This is the body of a closed servo motor without a fan. Positions are from its front end face and the shaft axis.

- Length 187 mm between two end shields. Each has a 164.9 mm spigot, 5.5 long, with a 2 mm O-ring, and four M8 screws at (±57.5, ±77.5).
- Holds a steel stator stack, 165.25 mm diameter, from 45 to 115 mm, inserted from the front. Torque 35 Nm; housing up to 110 C, stack 120 C.
- Sheds about 425 W, partly through the front shield.
- M12 mounting screws lie on the diagonals at radius 107.5, with heads reached from behind.
- On top, centred at 159.5 mm: a 41.5 mm square connector base, four M3 on a 31.8 square, sealed by a 35 × 1.5 O-ring. Inside that ring: a 16 mm lead hole at 164 and an M4 earth screw at 149.
- Coolant mist outside, IP65.
- Room 192 mm square; 3,000 a year.

The section is the same from end to end, so I extrude it in 6063-T6 and machine only the ends, bore and connector seat.

Each side has a flat 70 mm panel with three grooves beyond it at either end, 6 wide and 11 deep, between 3.5 mm fins. The corners are cut back to 63.5 mm from the axis with a 13 mm cove. That leaves 12.3 mm from a mounting screw's centre to the metal, enough for an M12 head.

The bore is 165.0 mm, so the stack is 0.25 tight; about 0.1 remains hot, and it needs no pin. The last 15 mm are bored 0.1 larger, so the stack meets no step on its way to the shoulder at 115 mm. O-ring glands are cut at both mouths.

The connector seat is milled 0.3 mm deep and left bare, for earthing. Its screw holes stop short of the bore, so they can't leak.

The model, in build123d:

```python
"""Housing. Z runs to the rear from its front end face, with Y up.

Names ending in _AT count from the front shield's mounting face, FLANGE_T ahead of that end face.
"""

import functools
import math
from build123d import *

LEAD_IN = 0.5
TAP_DRILL = {2.5: 2.05, 3: 2.5, 4: 3.3, 5: 4.2, 8: 6.8, 10: 8.5}
FLANGE_T = 18
TIE_X = 57.5
TIE_Y = 77.5
HOUSING_HALF, HOUSING_END_AT = 95, 205
HOUSING_L = HOUSING_END_AT - FLANGE_T
PANEL_HALF, FIN_T, GROOVE_W, GROOVE_DEPTH, FINS, CORNER_COVE = 35, 3.5, 6, 11, 3, 13
FIN_EDGE = PANEL_HALF + FINS * (FIN_T + GROOVE_W)
RAW_BORE_R, BORE_R, REAR_SEAT_L = 81, 82.5, 8
STACK_FIT_L, STACK_END_FIT_R = 100, BORE_R + 0.05     # the seat is bored in one cut; its last 15 grip more lightly, so that no step faces the stack
GLAND_R, GLAND_L = 84.05, 2.7                         # for a 2 mm cord
TIE_TAP = (8, 21, 26)
LEAD_HOLE_AT, LEAD_HOLE_D, EARTH_AT, EARTH_TAP = 182, 16, 167, (4, 8.5, 10.5)
ELBOW_SEAT_W, ELBOW_SEAT_DEPTH = 42, 0.3              # bare metal under the elbow and the earth lug
ELBOW_SEAT_Y = HOUSING_HALF - ELBOW_SEAT_DEPTH
SHEET_T = 0.5
SHEETS = 140
STACK_AT = 63
STACK_L = SHEETS * SHEET_T
ELBOW_AT = 177.5
ELBOW_CORNER = 4.5
POWER_PITCH = 31.8
ELBOW_TAP = (3, 7, 9.5)
POWER_RING, POWER_GLAND = (35, 1.5), (2, 1.15)        # bore, cord; width, depth; the joint closes metal to metal
UP = (Align.CENTER, Align.CENTER, Align.MIN)
DOWN = (Align.CENTER, Align.CENTER, Align.MAX)


def polar(radius, angle):
    return radius * math.cos(math.radians(angle)), radius * math.sin(math.radians(angle))


def corners(x, y):
    return [(x, y), (-x, y), (-x, -y), (x, -y)]


TIES = corners(TIE_X, TIE_Y)
POWER_SCREWS = corners(POWER_PITCH / 2, POWER_PITCH / 2)


def housing_bore(depth):
    """A seat in the housing's end, with the gland for the shield's O-ring at its mouth."""
    return [(GLAND_R + LEAD_IN, 0), (GLAND_R, LEAD_IN), (GLAND_R, GLAND_L), (BORE_R + 0.3, GLAND_L), (BORE_R, GLAND_L + 0.3), (BORE_R, depth), (RAW_BORE_R, depth)]


STACK_SEAT_L = STACK_AT + STACK_L - FLANGE_T
HOUSING_FRONT_BORE = housing_bore(STACK_FIT_L)
HOUSING_REAR_BORE = [(r, HOUSING_L - z) for r, z in housing_bore(REAR_SEAT_L)]


def section(points):
    """A half section to revolve about Z."""
    return Plane.XZ * Face(Wire.make_polygon([(r, z, 0) for r, z in points]))


def inside(contour):
    """What a boring bar clears: all inside the contour, and beyond the end at which it starts."""
    (r0, z0), z1 = contour[0], contour[-1][1]
    beyond = z0 + math.copysign(1, z0 - z1)
    return section([(r0, beyond), *contour, (0, z1), (0, beyond)])


def band(r0, r1, z0, z1):
    return section([(r0, z0), (r1, z0), (r1, z1), (r0, z1)])


def rounded(points):
    """A closed outline through (x, y, corner radius) points."""
    face = Face(Wire.make_polygon([(x, y, 0) for x, y, _ in points]))
    for radius in {r for *_, r in points if r}:
        spots = [Vector(x, y, 0) for x, y, r in points if r == radius]
        face = face.fillet_2d(radius, [v for v in face.vertices() if any((Vector(v) - p).length < 1e-6 for p in spots)])
    return face if face.normal_at().Z > 0 else -face


@functools.cache
def tapped(size, depth, drilled, flat=False):
    """A tapped blind hole that runs down from the origin."""
    core = TAP_DRILL[size] / 2
    point = 0 if flat else core / math.tan(math.radians(59))
    with BuildPart() as hole:
        revolve(section([(0, 0), (size / 2, 0), (size / 2, -depth), (core, -depth), (core, -drilled), (0, -drilled - point)]), Axis.Z)
    return hole.part


def facing_front(z):
    return Plane(origin=(0, 0, z), x_dir=(1, 0, 0), z_dir=(0, 0, -1))


def on_side(radius, z, lean=0):
    """A plane that faces outward, lean degrees from the top toward +X."""
    x, y = polar(1, 90 - lean)
    return Plane(origin=(radius * x, radius * y, z), x_dir=(y, -x, 0), z_dir=(x, y, 0))


def housing_outline():
    """The extrusion's outline as (x, y, corner radius) points."""
    side, root = [], HOUSING_HALF - GROOVE_DEPTH
    for k in range(FINS):
        y = PANEL_HALF + k * (FIN_T + GROOVE_W)
        side += [(HOUSING_HALF, y, 0.8), (root, y, 2), (root, y + GROOVE_W, 2), (HOUSING_HALF, y + GROOVE_W, 0.8)]
    side.append((HOUSING_HALF, FIN_EDGE, 0.8))
    quarter, points = [*side, (FIN_EDGE, FIN_EDGE, CORNER_COVE), *((y, x, r) for x, y, r in side[::-1])], []
    for _ in range(4):
        points += quarter
        quarter = [(-y, x, r) for x, y, r in quarter]
    return points


def power_gland():
    """The groove for an O-ring in a face at z = 0."""
    return band(POWER_RING[0] / 2, POWER_RING[0] / 2 + POWER_GLAND[0], -POWER_GLAND[1], 0)


with BuildPart() as housing:
    extrude(rounded(housing_outline()), HOUSING_L)
    Cylinder(RAW_BORE_R, HOUSING_L, align=UP, mode=Mode.SUBTRACT)
    for bore in (HOUSING_FRONT_BORE, HOUSING_REAR_BORE):
        revolve(inside(bore), Axis.Z, mode=Mode.SUBTRACT)
    revolve(band(0, STACK_END_FIT_R, STACK_FIT_L - LEAD_IN, STACK_SEAT_L), Axis.Z, mode=Mode.SUBTRACT)
    with Locations(facing_front(0), Plane.XY.offset(HOUSING_L)), Locations(*TIES):
        add(tapped(*TIE_TAP), mode=Mode.SUBTRACT)
    with Locations(on_side(HOUSING_HALF, LEAD_HOLE_AT - FLANGE_T)):
        Cylinder(LEAD_HOLE_D / 2, 20, align=DOWN, mode=Mode.SUBTRACT)
    seat = on_side(ELBOW_SEAT_Y, ELBOW_AT - FLANGE_T)
    with BuildSketch(seat):
        RectangleRounded(ELBOW_SEAT_W, ELBOW_SEAT_W, ELBOW_CORNER)
    extrude(amount=ELBOW_SEAT_DEPTH, mode=Mode.SUBTRACT)
    revolve(seat * power_gland(), Axis(seat.origin, seat.z_dir), mode=Mode.SUBTRACT)
    with Locations(on_side(ELBOW_SEAT_Y, EARTH_AT - FLANGE_T)):
        add(tapped(*EARTH_TAP), mode=Mode.SUBTRACT)
    with Locations(seat), Locations(*POWER_SCREWS):
        add(tapped(*ELBOW_TAP), mode=Mode.SUBTRACT)

result = housing.part
```
